Please design the driving pulley of a robot's lift axis.

It sits on a servo shaft, Ø14, with a 5 × 5 × 12 mm parallel key that lies from 8 to 20 mm off the motor's face, 3 mm deep in the shaft. A separate Ø47 belt flange ends at 7.5 mm; a second one, drawn up by a screw in the shaft's end, closes the other side from 21.5 mm. The pulley fills the space between and is clamped by the two.

The belt is GT3, 3 mm pitch, 12 mm wide, 399 mm long. It drives a 54-tooth pulley 125.9 mm away, which must turn at 3,300 rpm when the motor does 4,050. Torque is 0.64 N m steady and three times that at starts, in both directions. 1,200 pulleys a year.

3,300 / 4,050 × 54 gives 44 teeth, Ø41.3 over the tips. The flanges are separate parts, so the pulley is a plain toothed cylinder: a slice of 6061 pulley stock, faced, bored and broached, with no tooth cutting.

It is 14 mm long, which fills the gap between the flanges and gives the 12 mm belt 1 mm of play on each side. The bore is Ø14 with a small chamfer at both ends.

The keyway is 5 mm wide, runs right through so that it can be broached, and reaches 9.2 mm from the axis, 0.2 mm above the key. About 10 mm of metal remains between it and the tooth roots. At 1.9 N m the key pushes with 1.9 / 0.007 = 270 N. On the 7 mm between its round ends, 2 mm high, that is about 20 MPa, which is easy for this alloy.

The model, in build123d:

```python
"""Lift motor pulley; z = 0 is its end on the first belt flange, 7.5 mm off the motor's face."""

import functools
import math
from types import SimpleNamespace
from build123d import *

FRAME_60 = SimpleNamespace(side=60, flange=7, pilot=50, pilot_h=3, circle=70, screw=5, shaft=14, reach=30, shoulder=3.5, end_screw=5, rotor=30, key=(5, 12, 3), key_at=14, encoder=20)
BELT_PITCH = 3
PITCH_LINE = 0.38
TOOTH_H = 1.14
TOOTH_TIP_R = 0.85
FLANK_SHIFT = 0.61
LAND_R = 0.25
GROOVE_PLAY = 0.03
LIFT_BELT = SimpleNamespace(large=54, small=44, length=399, width=12)
ROLL_BELT = SimpleNamespace(large=64, small=20, length=282, width=15)
FIRST_BELT = SimpleNamespace(large=72, small=20, length=357, width=9)
BELT_PLAY = 2


def polar(radius, degrees):
    return Vector(radius * math.cos(math.radians(degrees)), radius * math.sin(math.radians(degrees)))


def pitch_r(teeth):
    return teeth * BELT_PITCH / (2 * math.pi)


def tip_r(teeth):
    return round(pitch_r(teeth) - PITCH_LINE, 2)


PINION_H, FIRST_H, LIFT_H = (belt.width + BELT_PLAY for belt in (ROLL_BELT, FIRST_BELT, LIFT_BELT))


def broken(*points):
    """A half section (r, z); a third number chamfers that corner."""
    cut = []
    for before, point, after in zip(points[-1:] + points[:-1], points, points[1:] + points[:1]):
        here = Vector(*point[:2])
        ways = [(Vector(*other[:2]) - here).normalized() * point[2] for other in (before, after)] if len(point) > 2 else [Vector()]
        cut += [tuple(here + way)[:2] for way in ways]
    return cut


def section(points):
    with BuildSketch(Plane.XZ) as half:
        Polygon(*points, align=None)
    return half.sketch


def belt_tooth(play=0):
    """The tooth stands on x = 0 and points along -x: a round tip between two arcs struck from its root line."""
    tip, hub = Vector(TOOTH_TIP_R - TOOTH_H, 0), Vector(0, -FLANK_SHIFT)
    flank_r = TOOTH_TIP_R + (tip - hub).length + play
    with BuildSketch() as tooth:
        with BuildLine():
            joint, root = hub + (tip - hub).normalized() * flank_r, hub + polar(flank_r, 85)
            RadiusArc(joint, root, flank_r)
            RadiusArc((root.X, -root.Y), (joint.X, -joint.Y), flank_r)
            ThreePointArc(joint, (-TOOTH_H - play, 0), (joint.X, -joint.Y))
            Line(root, (root.X, -root.Y))
        make_face()
    return tooth.face()


@functools.cache
def pulley_stock(teeth):
    """The section of the toothed aluminium bar from which a pulley is turned."""
    with BuildSketch() as stock:
        Circle(tip_r(teeth))
        with PolarLocations(tip_r(teeth), teeth):
            add(belt_tooth(GROOVE_PLAY), mode=Mode.SUBTRACT)
        fillet(stock.vertices().filter_by(lambda v: Vector(v).length > tip_r(teeth) - 0.01), LAND_R)
    return stock.face()


def rim(teeth):
    """A radius just outside the teeth."""
    return tip_r(teeth) + 1


def keyway_to(shaft_d, key):
    return shaft_d / 2 + key[0] - key[2] + 0.2


def keyway(shaft_d, key, z=0):
    with BuildSketch(Plane.XY.offset(z)) as slot:
        Rectangle(keyway_to(shaft_d, key), key[0], align=(Align.MIN, Align.CENTER))
    return slot.sketch


def keyed_profile(teeth, bore_d, height):
    return broken((bore_d / 2, 0, 0.3), (rim(teeth), 0), (rim(teeth), height), (bore_d / 2, height, 0.3))


def keyed_pulley(teeth, bore_d, height, key):
    with BuildPart() as pulley:
        extrude(pulley_stock(teeth), height, dir=(0, 0, 1))
        revolve(section(keyed_profile(teeth, bore_d, height)), Axis.Z, mode=Mode.INTERSECT)
        extrude(keyway(bore_d, key), height, mode=Mode.SUBTRACT)
    return pulley.part


LIFT_MOTOR_PULLEY = (LIFT_BELT.small, FRAME_60.shaft, LIFT_H, FRAME_60.key)

result = keyed_pulley(*LIFT_MOTOR_PULLEY)
```
